The first link of a robot finger joins two hinges along y, at z = 0 and z = 37, and houses the drives for both; 2,500 are needed a year. The drives are 12 mm across and lie along z back to back, one 13.4 mm long with its face at z = 6.45 and one 10.6 mm long with its face at 30.55, each held by two M1.6 screws from the sides, 1.8 mm behind its face, with a lead that leaves its flank toward the back, +x. Each hinge turns in two 9 mm bearings with flanges inside at y = ±5.25, the neighbours' ears start at y = ±7.4, circuit boards lie on x = 6.6, skins allow 8 mm toward the palm, and the load is 0.48 N m at the lower hinge.

With 24.0 mm of drives in 24.1 mm of length, the link is little more than a tube with bearing cheeks at both ends. I mill it from 7075-T6, profiled on its side and then stood on each end, so that each bore is cut from its own hinge.

The bores meet at a rib 0.9 mm long and 11 mm inside, and each drive seats on it. Walls are 1.2 mm at the sides, 0.85 toward the palm and 0.6 at the back, where the board lies.

The cheeks fill the space from 5.25 to 7.2 mm, which leaves 0.2 mm to the neighbours' ears. They are rounded at 5.4 mm about the hinge, 0.9 mm outside the bearing. A slit 2.5 mm wide runs down the back of each bore: a drive goes in from the end with its lead already attached, and without the slit the lead would be sheared. Posts 0.5 mm high locate the boards. Bevelled corners leave room for the skin.

The part in CadQuery (millimetres):

```python
"""Proximal frame."""

import cadquery as cq

PROXIMAL = 37
PRESS = 0.02
BEARING_D = 9
BEARING_SEAT = BEARING_D - PRESS / 2
CHEEK_IN, CHEEK_OUT, CHEEK_R = 5.25, 7.2, 5.4
MOTOR_D = 12
MOTOR_FACE = 6.45
MOTOR_SCREW_AT = 1.8
LONG_MOTOR, SHORT_MOTOR, END_CAP, RIB_BORE = 13.4, 10.6, 0.4, 11  # the case seats on the step round its end cap
FRAME_BACK, FRAME_PALM, FRAME_BEVEL = 6.6, 6.85, 12.1  # the corners are bevelled where |x| + |y| passes FRAME_BEVEL
LEAD_FLOOR = 5.2
LEAD_W = 2.5
LEAD_IN, MILL_R = 0.3, 3.2  # inside corners suit a 6 mm cutter
JOINT_BOARD = (17, 9)
POST_D, POST_H, POST_AT = 1, 0.5, -10  # two posts in notches of a joint board's edges locate its angle chip
MOTOR_PLUG = (-16.5, 1.8)


def frame_section(half):
    """A link frame's cross-section (x, y)."""
    bevel = FRAME_BEVEL
    side = [(-FRAME_PALM, bevel - FRAME_PALM), (half - bevel, half), (bevel - half, half), (FRAME_BACK, bevel - FRAME_BACK)]
    return cq.Workplane("XY").polyline(side + [(x, -y) for x, y in side[::-1]]).close()


LINK_BOARD = cq.Plane(origin=(FRAME_BACK, 0, 0), xDir=(0, 0, 1), normal=(1, 0, 0))  # a board that lies along a link
POSTS = [(POST_AT, side * JOINT_BOARD[1] / 2) for side in (-1, 1)]


def posts():
    return cq.Workplane(LINK_BOARD).pushPoints(POSTS).circle(POST_D / 2).extrude(POST_H)


def lead_way():
    """A slit along the bore's back, down which the motor's lead passes as the motor goes in, and a groove from there to the board's edge."""
    x, half = MOTOR_PLUG[0], LEAD_W / 2
    return (
        cq.Workplane(LINK_BOARD)
        .moveTo(-MOTOR_FACE + 1, -half)
        .lineTo(-MOTOR_FACE + 1, half)
        .lineTo(x + half, half)
        .lineTo(x + half, 9)
        .lineTo(x - half, 9)
        .lineTo(x - half, 0)
        .tangentArcPoint((x, -half), relative=False)
        .close()
        .extrude(LEAD_FLOOR - FRAME_BACK)
    )


def drive_room(length):
    """What a drive takes from its frame, with the hinge at the origin: the gap between the cheeks, the motor's bore and the bearings' seats."""
    gap = cq.Workplane("XY", origin=(0, 0, -MOTOR_FACE)).rect(20, 2 * CHEEK_IN).extrude(20)
    bore = cq.Workplane("XY", origin=(0, 0, END_CAP - MOTOR_FACE - length)).circle(MOTOR_D / 2).extrude(30)
    # the seats widen to a lead-in at the cheeks' inner faces
    r = BEARING_SEAT / 2
    seat = [(0, 10), (r, 10), (r, CHEEK_IN + LEAD_IN), (r + LEAD_IN + 0.1, CHEEK_IN - 0.1)]
    seats = (
        cq.Workplane("XY")
        .polyline(seat + [(x, -y) for x, y in seat[::-1]])
        .close()
        .revolve(360, (0, 0, 0), (0, 1, 0))
    )
    return gap.union(bore).union(seats)


# the side view, with a round cheek about each hinge
frame = (
    cq.Workplane("XZ")
    .moveTo(-FRAME_PALM, 8.55)
    .lineTo(-CHEEK_R, 7.1)
    .lineTo(-CHEEK_R, 0)
    .threePointArc((0, -CHEEK_R), (CHEEK_R, 0))
    .lineTo(CHEEK_R, MOTOR_FACE + CHEEK_R - FRAME_BACK)
    .lineTo(FRAME_BACK, MOTOR_FACE)
    .lineTo(FRAME_BACK, PROXIMAL - MOTOR_FACE)
    .lineTo(CHEEK_R, PROXIMAL - MOTOR_FACE - CHEEK_R + FRAME_BACK)
    .lineTo(CHEEK_R, PROXIMAL)
    .threePointArc((0, PROXIMAL + CHEEK_R), (-CHEEK_R, PROXIMAL))
    .lineTo(-CHEEK_R, PROXIMAL - 7.1)
    .lineTo(-FRAME_PALM, PROXIMAL - 8.55)
    .close()
    .extrude(CHEEK_OUT, both=True)
)
# the inside corners where the cheeks meet the body
frame = (
    frame.edges("|Y")
    .filter(lambda e: abs(abs(e.Center().x) - CHEEK_R) < 0.01 and 1 < e.Center().z < PROXIMAL - 1)
    .fillet(MILL_R)
)
frame = frame.intersect(frame_section(CHEEK_OUT).extrude(2 * PROXIMAL, both=True))
frame = frame.cut(cq.Workplane("XY").circle(RIB_BORE / 2).extrude(PROXIMAL))

for hinge, length in (
    (cq.Location((0, 0, 0), (1, 0, 0), 180), LONG_MOTOR),
    (cq.Location((0, 0, PROXIMAL)), SHORT_MOTOR),
):
    for room in (drive_room(length), lead_way()):
        frame = frame.cut(cq.Workplane(obj=room.val().moved(hinge)))
    for post in posts().solids().vals():
        frame = frame.union(cq.Workplane(obj=post.moved(hinge)))

# the screw pairs that hold the motors
at = MOTOR_FACE + MOTOR_SCREW_AT
screws = cq.Workplane("XZ").pushPoints([(0, at), (0, PROXIMAL - at)]).circle(1.7 / 2).extrude(10, both=True)

result = frame.cut(screws)
```
